Under each pedal arm of the stepper a lever pulls the rope that lifts the other pedal. Take the arm's pivot as origin, y towards the heel and z up. The arm is a 50 × 25 mm steel tube, centred on z = 0 and starting at y = -23; the lever lies flat on its inner side. The pivot sleeve, 22 mm outside, ends 3.5 mm proud of the arm's wall, and the 21.5 mm flange of its bush, 1.5 mm thick, follows. The rope is anchored on a 9.9 mm pin at (-4, -42.5), which has a 0.5 mm radius under its head. It pulls along y with up to 2.8 kN, 10.3 mm inward of the arm's wall. On the left arm an 8 mm snap-in sensor sits at (30, -30). The floor bar is 78 mm below the pivot. 100,000 a year, left and right together.

This is a short cantilever, most heavily loaded where it leaves the arm. I blank it from 5 mm S355 and widen it to 45 mm along the arm's lower edge, where it is welded. The rope's 2.8 kN acts 30 mm below that line, so bending gives 84 N·m / 1,690 mm³ = 50 MPa. The rope also runs 7.8 mm beside the plate's mid-plane, which adds about 59 MPa of twist.

The pivot hole is 21.9 mm, a press fit on the sleeve. At 5 mm thick the plate also surrounds the bush's flange and ends flush with it. The pin's hole is 9.8 mm, so the pin grips before it is welded.

Both faces are countersunk for the radius under the pin's head, and every plate has the 8.2 mm sensor hole. One blank therefore serves left and right. The fitted holes are drilled after blanking, and the sleeve's is reamed.

The part in CadQuery (millimetres):

```python
"""Lever plate, drawn flat about the pivot: x runs towards the heel (the brief's y) and y runs up (the brief's z)."""

import cadquery as cq

PLATE_T = 5
SLEEVE_D = 22
LEVER_HOLE = SLEEVE_D - 0.1  # grips the sleeve's inner end, which has no weld, and takes the bush's flange
LEVER_FRONT, LEVER_BACK, LEVER_TOP, LEVER_FOOT = -14, 13, 14, -59.5
GUSSET = (43, -30)  # widens the lever plate along its weld
LEVER = [(LEVER_FRONT, LEVER_FOOT, 2.5), (LEVER_BACK, LEVER_FOOT, 2.5), (*GUSSET, 10), (LEVER_BACK, LEVER_TOP, 10), (LEVER_FRONT, LEVER_TOP, 5)]
ANCHOR = (-4, -42.5)
ANCHOR_BORE = 10
ANCHOR_D = ANCHOR_BORE - 0.1
ANCHOR_HOLE = 9.8
ANCHOR_R = 0.5
SENSOR_AT = (30, -30)
SENSOR_HOLE = 8.2


plate = cq.Workplane("XY").polyline([c[:2] for c in LEVER]).close().extrude(PLATE_T / 2, both=True)
for x, y, r in LEVER:
    plate = plate.edges(cq.selectors.NearestToPointSelector((x, y, 0))).fillet(r)

result = (
    plate
    .faces(">Z").workplane(origin=(0, 0, 0)).hole(LEVER_HOLE)
    .faces(">Z").workplane(origin=(*SENSOR_AT, 0)).hole(SENSOR_HOLE)
    .faces(">Z").workplane(origin=(*ANCHOR, 0)).cskHole(ANCHOR_HOLE, ANCHOR_D + 2 * ANCHOR_R, 90)
    .faces("<Z").workplane(origin=(*ANCHOR, 0)).cskHole(ANCHOR_HOLE, ANCHOR_D + 2 * ANCHOR_R, 90)
)
```
